A welding robot's arm stands on a welded steel pedestal. This part is the pedestal's upper plate, on which the arm is bolted and to which it must return exactly after a repair.

Datum: centre of the arm's foot; x along the track, y across.

- Arm foot: 340 mm square, 20 mm thick, four 18 mm holes for M16 screws at x, y = ±150, and two 10 mm dowels, 10 mm deep in each piece, at (−128, −128) and (128, 128).
- Pedestal walls below, welded: outer faces at x = ±99.5 and y = ±110.5.
- Load from the arm: up to 2,000 N m tilting, 1,225 N m about the upright axis, 1,900 N down.
- An oil pump, 3 kg when full, hangs from the edge at y = −170 on two M6 screws, at x = −54 and 70.
- The screws are put in from above, without loose nuts below.
- 60 a year.

The plate has to be its own nut, and flat after welding. I cut it by plasma from mild steel plate, 350 × 340 mm, weld it into the pedestal, and only then face it to 24.5 mm. Threads and dowel holes come last, so welding can't shift them.

Thickness follows from the thread: 24.5 mm is one and a half times the M16 diameter. Strength asks for less. Tilting pulls two screws with 2,000 / 0.3 = 6.7 kN, up to 50 mm outside the wall. That is 335 N m on a section 340 mm wide, or about 10 MPa.

The dowels sit on a diagonal, 362 mm apart, so that little play turns into little angle. Their holes are reamed through.

The thick edge also takes the pump: two M6 threads, 14 mm deep, at mid-thickness. Corners are rounded to 15 mm and the rims broken by 0.5 mm.

The model, in CadQuery:

```python
"""Riser top, the pedestal's upper plate. z = 0 is its underside; the arm's foot stands on its top, at z = 24.5."""

import cadquery as cq

PITCH = {6: 1}
EDGE_BREAK = 0.5
DOWEL_D = 10  # ISO 2338 m6, half in each piece
RISER_TOP = (350, 340)
RISER_TOP_T = 24.5  # foot and top are faced after welding
PUMP_X = 8
PUMP_BOLTS = 124
BASE_BOLTS = 300
BASE_DOWELS = 256

PUMP_SEAT = cq.Workplane("XZ", origin=(PUMP_X, -RISER_TOP[1] / 2, RISER_TOP_T / 2))


def tap(part, place, points, m, depth):
    """Blind threads, with the tap drill three pitches deeper."""
    part = part.copyWorkplane(place).pushPoints(points).hole(m, depth)
    return part.copyWorkplane(place).pushPoints(points).hole(round(m - PITCH[m], 1), depth + 3 * PITCH[m])


plate = (
    cq.Workplane("XY")
    .box(*RISER_TOP, RISER_TOP_T, centered=(True, True, False))
    .edges("|Z")
    .fillet(15)
    .faces("<Z or >Z")
    .edges()
    .chamfer(EDGE_BREAK)
)
plate = (
    plate.faces(">Z")
    .workplane(origin=(0, 0, 0))
    .rect(BASE_BOLTS, BASE_BOLTS, forConstruction=True)
    .vertices()
    .hole(16)
)
plate = (
    plate.faces(">Z")
    .workplane(origin=(0, 0, 0))
    .pushPoints([(-BASE_DOWELS / 2, -BASE_DOWELS / 2), (BASE_DOWELS / 2, BASE_DOWELS / 2)])
    .hole(DOWEL_D)
)
plate = tap(plate, PUMP_SEAT, [(-PUMP_BOLTS / 2, 0), (PUMP_BOLTS / 2, 0)], 6, 14)

result = plate
```
